Pitch control for a small fixed-wing drone: one flap across the whole rear of a tailplane 502 mm in span. The datum is the middle of the hinge line, which runs 0.4 mm above the tailplane's underside.

The tailplane's upright rear wall stands 1.6 mm ahead of that line, and the trailing edge is to lie 36 mm behind it, 3.2 mm thick. Four hinge leaves, 15 mm wide, 12 long and 0.8 thick, sit 75 and 205 mm to each side. A single horn drives the flap from 22.5 mm right of the middle; its base is 20 x 16 mm, centred 19 mm behind the hinge line.

Travel is 20 degrees up and down, and the gap must not close. Air load reaches 3.2 N at 17 m/s; the servo can put 16 N on the horn. It works outdoors in dry weather. Quantity: 300 a year.

One horn near the middle has to turn both ends, so the section is deepest there: 8 mm at the centre, falling to 6.4 at the tips, where less twist is left to carry. The load of 3.2 N is small and spread over four hinges, so solid bead foam can carry it from one to the next. That also keeps weight off the tail.

The hinges take no twist, though, and for that foam alone is too soft. The load acts about 12 mm behind the hinge line, a third of the chord, which makes 38 N mm in all and 20 N mm from the 263 mm to the left of the horn. With a shear modulus of about 3 MPa and a torsion constant of about 1900 mm^4, the left end would yield by 20 x 263 / (2 x 3 x 1900) = 0.46 rad, or about 27 degrees under the full load, more than the whole travel. The load drops as the foam gives way, but even if it falls in step with the deflection, that end loses about 12 of its 20 degrees. So a carbon rod 3 mm thick and 480 mm long is glued into a groove in the underside, 3.2 mm wide, 3.8 mm deep and centred 8 mm behind the hinge line, where it passes over the leaves; it goes in before them. With a torsion constant of 8 mm^4 and a shear modulus of about 4000 MPa, the rod adds 32,000 N mm^2 to the foam's 5700. Under the full load the left end then yields by 20 x 263 / (2 x 37,700) = 0.07 rad, or about 4 degrees. The rod adds about 5 g.

It is 501 mm long. The front face starts 1.6 mm behind the hinge line and leans back by 3.5 mm above a height of 3.6 mm. With a square front the top edge would swing to within 0.5 mm of the tailplane's wall at 20 degrees up; with the lean about 2 mm stays free.

Apart from the rod's groove the underside is flat, with 0.8 mm recesses for the leaves and for the horn's base, which place them for gluing. The rear corners have a radius of 6 mm, because a sharp foam corner is the first thing to break in handling.

The part in CadQuery (millimetres):

```python
"""Elevator. x runs to the left, y aft from the hinge line, z up from the underside, which lies 0.4 mm below the hinge line."""

import cadquery as cq

PLAY = 0.2  # glue gap on each side of a leaf or of the horn's base
EDGE_T = 3.2
TAILPLANE_EDGE = 924
TAILPLANE = [(0, 784, 8.6), (120, 796, 8), (228, 808, 7.2), (241, 813, 6.6), (248, 824, 5.4), (251, 842, 3.6)]  # x, leading edge, crown
ELEVATOR_Y, ELEVATOR_HINGES, ELEVATOR_T = 888, (-205, -75, 75, 205), 8
ELEVATOR_SERVO = (-22.5, 808, 150)
HINGE = (15, 12, 0.8)
HINGE_GAP = 1.6
HORN_BASE = (20, 16, 1.5)
ELEVATOR_HORN = 19
ELEVATOR_ROD, ELEVATOR_ROD_Y = (3, 480), 8  # carbon, against twist: diameter, length; behind the hinge line


def flap_section(x, chord, thick):
    """Behind a hinge on the underside; the nose leans back, to let it rise."""
    return cq.Wire.makePolygon(
        [cq.Vector(x, HINGE_GAP, 0), cq.Vector(x, chord, 0), cq.Vector(x, chord, EDGE_T),
         cq.Vector(x, HINGE_GAP + 3.5, thick), cq.Vector(x, HINGE_GAP, 3.6)],
        close=True,
    )


half, chord = TAILPLANE[-1][0], TAILPLANE_EDGE - ELEVATOR_Y
rod_d, rod_l = ELEVATOR_ROD
leaf_l = HINGE[1] + PLAY

plan = (
    cq.Workplane("XY", origin=(0, chord / 2 - 5, -1))
    .rect(2 * half - 1, chord + 9.8)
    .extrude(20)
    .edges("|Z")
    .fillet(6)
)
sections = [flap_section(x, chord, thick) for x, thick in ((-half, 6.4), (0, ELEVATOR_T), (half, 6.4))]

elevator = (
    cq.Workplane(obj=cq.Solid.makeLoft(sections, True))
    .intersect(plan)
    # recesses in the flat underside, for the hinges' leaves
    .pushPoints([(x, leaf_l / 2) for x in ELEVATOR_HINGES])
    .rect(HINGE[0] + 2 * PLAY, leaf_l)
    .cutBlind(HINGE[2])
    # the horn's base
    .pushPoints([(ELEVATOR_SERVO[0], ELEVATOR_HORN)])
    .rect(HORN_BASE[0] + 2 * PLAY, HORN_BASE[1] + 2 * PLAY)
    .cutBlind(HINGE[2])
    # the rod's groove, deep enough to pass over the leaves
    .pushPoints([(0, ELEVATOR_ROD_Y)])
    .rect(rod_l + 2, rod_d + PLAY)
    .cutBlind(HINGE[2] + rod_d)
)

result = elevator
```
